Job: turn a plastic cable chain over the top of a moving mast, so that the three leads to the forks follow them.

The chain is 18 mm thick and wide, and its two strands hang 110 apart, centre to centre. The pulley sits on a fixed steel stub of 34.97 mm, between a 44 mm collar and a circlip groove that begins 28.1 from it. The chain pulls with less than 100 N in all.

A full lift moves 1,600 mm of chain over it at 45 mm/s. A passing crosspiece leaves 69 mm from the axis at the back. The place is 2 m up, dusty, and nobody will grease it. One per truck, 200 trucks a year.

At 45 mm/s on a 55 mm radius the pulley turns at about 8 rpm, under five turns a lift. The pressure on its bore is 100 N / (35 × 28), or 0.1 MPa. That is no work for a ball bearing. Acetal runs dry on steel, so the pulley is its own bearing, with a bore of 35.2.

The tread is 92 mm: half of it plus half the chain's thickness gives the 55 mm that the strands ask for. Two 3 mm flanges leave a groove 22 wide, 2 mm clear at each side of the chain. They rise to 118 mm diameter, covering 13 of the chain's 18 mm, and stay 10 inside the room at the back.

The width of 28 fills the stub's seat with 0.1 to spare. At 200 a year it is turned from a billet, tread and bore in one chucking, so that they run true; a mould would not pay.

The model, in CadQuery:

```python
"""Cable pulley."""

import cadquery as cq

STUB_D = 35
MAST_ROLLER_W = 28
SHEAVE_R = 55
CARRIER_D = 18

w, tread = MAST_ROLLER_W, 2 * SHEAVE_R - CARRIER_D

result = (
    cq.Workplane("XY")
    .circle(118 / 2)
    .extrude(3)
    .faces(">Z")
    .workplane()
    .circle(tread / 2)
    .extrude(w - 6)
    .faces(">Z")
    .workplane()
    .circle(118 / 2)
    .extrude(3)
    .faces(">Z")
    .workplane()
    .hole(STUB_D + 0.2)
)
```
